A steel strap runs over a 23 kg battery in a mobile robot. Between the two goes this part, so that the battery neither rattles nor gets scratched, whatever its height strays.

- Gap between battery and strap: 4 mm nominal.
- Strap: mild steel, 50 mm wide and 2 mm thick; its upright legs stand 304 mm apart inside.
- The part stays on the strap when the strap is taken off.
- The robot crosses door sills and ramps all day.
- The bay is warm from the battery; some damp is possible.
- 300 a year.

A soft layer that is thicker than its gap does both jobs. The pad is foam, 6 mm thick, squeezed to 4, so it still presses if the battery is a millimetre low.

It is as wide as the strap, 50 mm, and 260 mm long, which keeps its ends clear of the strap's bends. On that area, 0.013 m², a foam that gives 20 kPa at this squeeze presses with 260 N, more than the battery's weight of 226 N, provided that the strap stays straight. The foam's grade has to be chosen for that.

A plain strap, 2 mm thick, does not stay straight. Even with its ends held rigid, 260 N would bow it up by 260 × 304³ / (384 × 210,000 × 33.3) = 2.7 mm, more than the 2 mm of squeeze. So the pad would lose most of its squeeze in the middle, and press with less than the battery's weight. The strap's designer is therefore asked for a steel bar, 300 mm long, 12 mm high and 5 mm thick, welded on edge along the middle of the strap's top. That cuts the bow to 0.2 mm even if the legs give no help; at least 1.8 mm of squeeze is left, and about 234 N. The bar ends 12 mm below the tank that stands over the battery. It leaves the pad's shape as it is; the foam's grade is still to be chosen. The strap does not have the bar yet, and until it does, the pad presses with less than the battery's weight.

The shape is a plain rectangle, die-cut from sheet and glued to the strap.

CAD program (build123d, mm):

```python
"""Battery pad."""

from math import atan2, cos, tan
from build123d import *

BATTERY_PAD = (6, 4)


def trace(corners, inset=0.0, closed=True):
    """Lines and arcs through corners (u, v) or (u, v, radius), moved to their left by inset."""
    points = [Vector(c[0], c[1]) for c in corners]
    count, spots = len(points), []
    for k, point in enumerate(points):
        before = (point - points[k - 1] if k or closed else points[1] - point).normalized()
        after = (points[(k + 1) % count] - point if k < count - 1 or closed else before).normalized()
        turn = atan2(before.cross(after).Z, before.dot(after))
        left = Vector(-before.Y - after.Y, before.X + after.X).normalized()
        point = point + left * (inset / cos(turn / 2))
        radius = corners[k][2] if len(corners[k]) > 2 else 0
        radius = max(radius - inset * (1 if turn > 0 else -1), 0) if radius and abs(turn) > 1e-6 else 0
        reach, sag = radius * tan(abs(turn) / 2), radius * (1 / cos(turn / 2) - 1) * (1 if turn > 0 else -1)
        spots.append((point - before * reach, point + left * sag, point + after * reach))
    edges = []
    for k, (start, middle, end) in enumerate(spots):
        if (end - start).length > 1e-6:
            edges.append(Edge.make_three_point_arc(start, middle, end))
        if (k < count - 1 or closed) and (spots[(k + 1) % count][0] - end).length > 1e-6:
            edges.append(Edge.make_line(end, spots[(k + 1) % count][0]))
    return edges


def contour(corners, inset=0.0):
    """A face with rounded corners, set in all round by inset."""
    area = sum(a[0] * b[1] - a[1] * b[0] for a, b in zip(corners, [*corners[1:], corners[0]]))
    return Face(Wire(trace(corners if area > 0 else corners[::-1], inset)))


def oblong(u0, u1, v0, v1, radius=0):
    return [(u0, v0, radius), (u1, v0, radius), (u1, v1, radius), (u0, v1, radius)]


UP = (0, 0, 1)


def block(x0, x1, y0, y1, z0, z1, radius=0, mode=Mode.ADD):
    extrude(Plane.XY.offset(z0) * contour(oblong(x0, x1, y0, y1, radius)), z1 - z0, UP, mode=mode)


with BuildPart() as pad:
    block(-25, 25, -130, 130, 0, BATTERY_PAD[0])

result = pad.part
```
